- One of a pair of links that carry a servo crank's motion to a robot's hip, as a parallelogram.
- Two pins, 80 mm apart. Each runs in a plastic bush of 8 mm outside diameter, pressed in, with 3 mm of length under its flange.
- Thickness available: 3.5 mm, with running clearance. The bushes' 1 mm flanges lie outside it.
- At one end of travel a 28 mm disc in the same layer has its axis 12 mm to one side of the pins' line, 33 mm along it from the crank's pin.
- At the other end a square corner reaches 5 mm across that line from the same side, 20 mm from the hip's pin.
- Load: 230 N along the pins' line, push or pull, at servo stall.
- Needed: 60 a year.

A straight bar would hit both the disc and the corner, so the link bows 16 mm away from them. The bow turns the end load into bending: 230 N × 16 mm on a section 8 mm wide and 3 mm thick (32 mm³) gives 115 MPa. The direct load adds 10 MPa. That is about half the yield of 6061-T6, so the bar can stay 8 mm wide.

It is laser-cut from 3 mm plate, which matches the bush length and leaves 0.5 mm of the layer for clearance. Round bosses of 15 mm leave 3.5 mm of wall round each bush, and 6 mm fillets lead into the bar. The laser's holes aren't true enough for a press fit, so both are reamed to 8 mm.

CAD program (CadQuery, mm):

```python
"""Swing link."""

import cadquery as cq

PLATE = 3  # the link's thickness
BUSH_D = 8
BOSS_R = 7.5
SWING_LINK, SWING_LINK_BOW, SWING_LINK_W = 80, 16, 8


def bowed_link(length, bow, width, thickness):
    """A curved bar with a round boss at each end."""
    # half the bar's width, square to the centre line at its ends
    radius = ((length / 2) ** 2 + bow**2) / (2 * bow)
    dx = width / 2 * (length / 2) / radius
    dy = width / 2 * (radius - bow) / radius

    bar = (
        cq.Workplane("XY")
        .moveTo(-dx, -dy)
        .threePointArc((length / 2, -bow - width / 2), (length + dx, -dy))
        .lineTo(length - dx, dy)
        .threePointArc((length / 2, -bow + width / 2), (dx, dy))
        .close()
        .extrude(thickness)
    )
    bosses = (
        cq.Workplane("XY")
        .pushPoints([(0, 0), (length, 0)])
        .circle(BOSS_R)
        .extrude(thickness)
    )
    # the necks, where the bar runs into the bosses
    return (
        bar.union(bosses)
        .edges("|Z")
        .filter(lambda e: e.Center().y < -0.5)
        .fillet(6)
    )


link = (
    bowed_link(SWING_LINK, SWING_LINK_BOW, SWING_LINK_W, PLATE)
    .faces(">Z")
    .workplane(origin=(0, 0, PLATE))
    .pushPoints([(0, 0), (SWING_LINK, 0)])
    .hole(BUSH_D)
)

result = link
```
